Coolant or air at up to 0.6 MPa must pass through the centre of an air chuck to its face, by a way at least 5 mm wide, without pressing on the moving parts round it. The piece that does this also closes the chuck's middle: it rests in a 38 mm recess, 3 mm deep, flush with the face, on three countersunk M2 screws with 3 mm heads on a 34 mm circle at 60, 180 and 300°, while jaws 15.96 mm wide at 0, 120 and 240° come in to radius 17.4 above its seat. Below the seat, a sleeve and piston with a 10.4 mm bore slide past on an O-ring for a 10 mm shaft, and an M7 × 1 fitting comes up through a mounting plate whose boss lies 58 mm down; 300 are made yearly.

A tube in one piece with the plate has no joint to leak, so I turn both from C45 bar.

The tube is 10 mm across to suit the O-ring and reaches 57 mm below the seat, 1 mm short of the plate's boss. It stands still while sleeve and piston slide past, so its pressure bears on neither. The bore is 6 mm, and the last 7 mm take the M7 × 1 thread, with 1.5 mm of wall outside it. A slim chamfer on the tube's end leads it through the O-ring.

The plate is 37.9 mm across and 3 mm thick, with countersinks of 3.1 mm for the screw heads.

Facing each jaw, a 16 mm wide bevel starts at radius 14.4 and falls at 45°. Its lower edge reaches radius 17.0, which leaves 0.4 mm to the closed jaw. The face is ground.

The part in CadQuery (millimetres):

```python
"""Cover. Centre cover; z = 0 is the face that it rests on. Its tube brings coolant or air from a port at the rear"""

from math import radians, tan
import cadquery as cq

SEAM_CHAMFER = 0.3
EDGE = 0.2  # broken edge of the bore at the face; the plate's upper rim has half as much
JAW_ANGLES = (0, 120, 240)
BETWEEN_JAWS = tuple(a + 60 for a in JAW_ANGLES)
NECK_W = 16
COVER_D, COVER_H, COVER_GAP = 38, 3, 0.05
CENTRE_HOLE_D = 6
NOTCH_R, NOTCH_LAND = 14.4, 0.4
COVER_SCREW_CIRCLE = 34
COVER_SINK_D = 3.1
COVER_CLEAR_D = 2.2
TUBE_D = 10
TUBE_L = 57
TUBE_LEAD = SEAM_CHAMFER / tan(radians(30))
CENTRE_PORT_D = 7
CENTRE_PORT_DEPTH = 7


r, hole, tube, thread = COVER_D / 2 - COVER_GAP, CENTRE_HOLE_D / 2, TUBE_D / 2, CENTRE_PORT_D / 2
notch_end = NOTCH_R + COVER_H - NOTCH_LAND
cover = (
    cq.Workplane("XZ")
    .polyline([
        (hole, CENTRE_PORT_DEPTH - TUBE_L), (thread, CENTRE_PORT_DEPTH - TUBE_L), (thread, -TUBE_L),
        (tube - SEAM_CHAMFER, -TUBE_L), (tube, TUBE_LEAD - TUBE_L), (tube, 0), (r - SEAM_CHAMFER, 0), (r, SEAM_CHAMFER),
        (r, COVER_H - EDGE / 2), (r - EDGE / 2, COVER_H), (hole + EDGE, COVER_H), (hole, COVER_H - EDGE)])
    .close()
    .revolve(360, (0, 0, 0), (0, 1, 0))
)

notch = (
    cq.Workplane("XZ")
    .polyline([(NOTCH_R, COVER_H), (notch_end, NOTCH_LAND), (notch_end - NOTCH_LAND, 0), (COVER_D, 0), (COVER_D, COVER_H)])
    .close()
    .extrude(NECK_W / 2, both=True)
)
for angle in JAW_ANGLES:
    cover = cover.cut(notch.rotate((0, 0, 0), (0, 0, 1), angle))

cover = (
    cover.copyWorkplane(cq.Workplane("XY", origin=(0, 0, COVER_H)))
    .polarArray(COVER_SCREW_CIRCLE / 2, BETWEEN_JAWS[0], 360, len(BETWEEN_JAWS))
    .cskHole(COVER_CLEAR_D, COVER_SINK_D, 90)
)

result = cover
```
